Two upright plates close the ends of a seafloor lander's frame and carry its two instrument pipes; 50 are needed a year. Positions are across and up, in mm, from the middle of the lower edge, which stands on the anchor.

- Pipes: 219.1 mm across at (−175, 150) and 168.3 mm at (200, 150), to be held centred.
- Side plate brackets: M6 at ±267 across, 22, 58, 248 and 284 up.
- Centre bay brackets: M6 at −8 and 58 across, 35, 71, 188 and 224 up.
- Lifting leg socket: M6 at ±30 across, 284 and 316 up, and one at (0, 300).
- Cables with 22 mm plugs pass in pairs near (25, 150) and (−76, 254).

The leg pulls up with 725 N in a crane snatch. The plate lives in seawater and sun, and its weight in water costs lift.

HDPE does not corrode and is slightly lighter than seawater, so a thick plate costs no lift. Plain HDPE turns brittle in the sun, so the sheet must be a UV-stabilised grade. At 25 mm thick, the leg's four bolts press on it with 725 / (4 × 6 × 25) = 1.2 MPa.

The plate is 636 mm wide and 315 mm high. The socket's upper bolts sit at 316 mm, so a 120 mm wide tab rises to 352 mm round them, with 20 mm radii at its roots.

Each pipe bore is 1 mm over its pipe. Three M10 set screws reach it through the plate's edges, from above, from below and from the nearer side, and centre the pipe. The side screw has none opposite and could push the pipe up to 0.5 mm off centre, so it is turned only until the gap is even, and the other two then grip the pipe. The screws' holes are threaded over the last 22 mm and opened to 11 mm outside that.

Holes of 50 and 45 mm pass the plugs, and four small ones take cable lashings. The outline and large holes are routed from sheet, and their edges are rounded by 3 mm to spare cables and hands.

The model, in build123d:

```python
"""End plate."""

import math
from collections import namedtuple
from build123d import *

CLEAR = {3: 3.2, 4: 4.5, 5: 5.5, 6: 6.6, 8: 9, 10: 11}
BAY = 586  # clear room between the plates, each way
FRAME_H, FRAME_W = 315, 636
END_T = 25
CORNER_R, EDGE_R = 6, 3
TAB_W, TAB_TOP, TAB_ROOT_R = 120, 352, 20
ANGLE_GAUGE = 26
ANGLE_PITCH = 36
CORNER_ANGLE_Z = (40, 266)
CABLE_HOLES = ((25, 150, 50), (-76, 254, 45))  # across, up, diameter
LASHING_AT, LASHING_PITCH = (126, 282), (76, 16)  # four holes for lashing cables
SET_SCREW_THREAD = 22
BAY_Y, BAY_W = 25, 118
BAY_ANGLE_Z = (53, 206)
SOCKET_Z, SOCKET_BOLTS = 300, (60, 32)
DIAGONALS = (45, 135, 225, 315)
Sleeve = namedtuple("Sleeve", "od wall y start end case_x screw_span left_screws lanyards")
LOGGER_SLEEVE = Sleeve(219.1, 5.3, -175, -480, 480, 0, 874, DIAGONALS, (120,))
RELEASE_SLEEVE = Sleeve(168.3, 4.1, 200, -333, 467, 131, 462, (45, 135, 270), ())
AXIS_Z = 150
SLEEVE_PLAY = 1
BOLT_LINE = BAY / 2 - ANGLE_GAUGE
SLEEVES = (LOGGER_SLEEVE, RELEASE_SLEEVE)
X, Y, Z = Vector(1, 0, 0), Vector(0, 1, 0), Vector(0, 0, 1)
BOTH = (-1, 1)
DOWN = (Align.CENTER, Align.CENTER, Align.MAX)
STANDING = (Align.CENTER, Align.MIN)


def at(point, z_dir=Z, x_dir=None):
    return Plane(origin=point, x_dir=x_dir, z_dir=z_dir).location


def four(pitch, centre=(0, 0)):
    return [(centre[0] + i * pitch[0] / 2, centre[1] + j * pitch[1] / 2) for i, j in ((-1, -1), (1, -1), (1, 1), (-1, 1))]


def through(points, d):
    with Locations(*points):
        Hole(d / 2)


def drilled(mouths, d, depth):
    with Locations(*mouths):
        Cylinder(d / 2, depth, align=DOWN, mode=Mode.SUBTRACT)


def rim_edges(part):
    return [edge for face in part.faces().filter_by(Plane.XY) for edge in face.edges()]


TAB_HOLES = [*four(SOCKET_BOLTS, (0, SOCKET_Z)), (0, SOCKET_Z)]
CORNER_HOLES = [(side * BOLT_LINE, z + end * ANGLE_PITCH / 2) for side in BOTH for z in CORNER_ANGLE_Z for end in BOTH]
SIDE_PLATE_HOLES = CORNER_HOLES + TAB_HOLES
END_PLATE_HOLES = SIDE_PLATE_HOLES + four(LASHING_PITCH, LASHING_AT) + [
    hole for z in BAY_ANGLE_Z for hole in four((BAY_W - 2 * ANGLE_GAUGE, ANGLE_PITCH), (BAY_Y, z))]
SET_SCREW_HOLES = [  # mouth in the end plate's edge, depth to the bore
    (at(Vector(s.y, AXIS_Z, END_T / 2) + way * reach, way), reach - (s.od + SLEEVE_PLAY) / 2)
    for s in SLEEVES
    for way, reach in ((Y, FRAME_H - AXIS_Z), (-Y, AXIS_Z), (X * math.copysign(1, s.y), FRAME_W / 2 - abs(s.y)))]


def tabbed_outline(width):
    with BuildSketch() as outline:
        Rectangle(width, FRAME_H, align=STANDING)
        Rectangle(TAB_W, TAB_TOP, align=STANDING)
        corners = outline.vertices().sort_by_distance((0, FRAME_H))
        fillet(corners[2:], CORNER_R)
        fillet(outline.vertices().sort_by_distance((0, FRAME_H))[:2], TAB_ROOT_R)
    return outline.sketch


def end_plate_sketch():
    with BuildSketch() as plan:
        add(tabbed_outline(FRAME_W))
        for y, z, d in (*((s.y, AXIS_Z, s.od + SLEEVE_PLAY) for s in SLEEVES), *CABLE_HOLES):
            with Locations((y, z)):
                Circle(d / 2, mode=Mode.SUBTRACT)
    return plan.sketch


with BuildPart() as plate:
    extrude(end_plate_sketch(), END_T)
    fillet(rim_edges(plate), EDGE_R)
    through(END_PLATE_HOLES, CLEAR[6])
    for mouth, depth in SET_SCREW_HOLES:
        drilled([mouth], 10, depth + 1)
        drilled([mouth], CLEAR[10], depth - SET_SCREW_THREAD)

result = plate.part
```
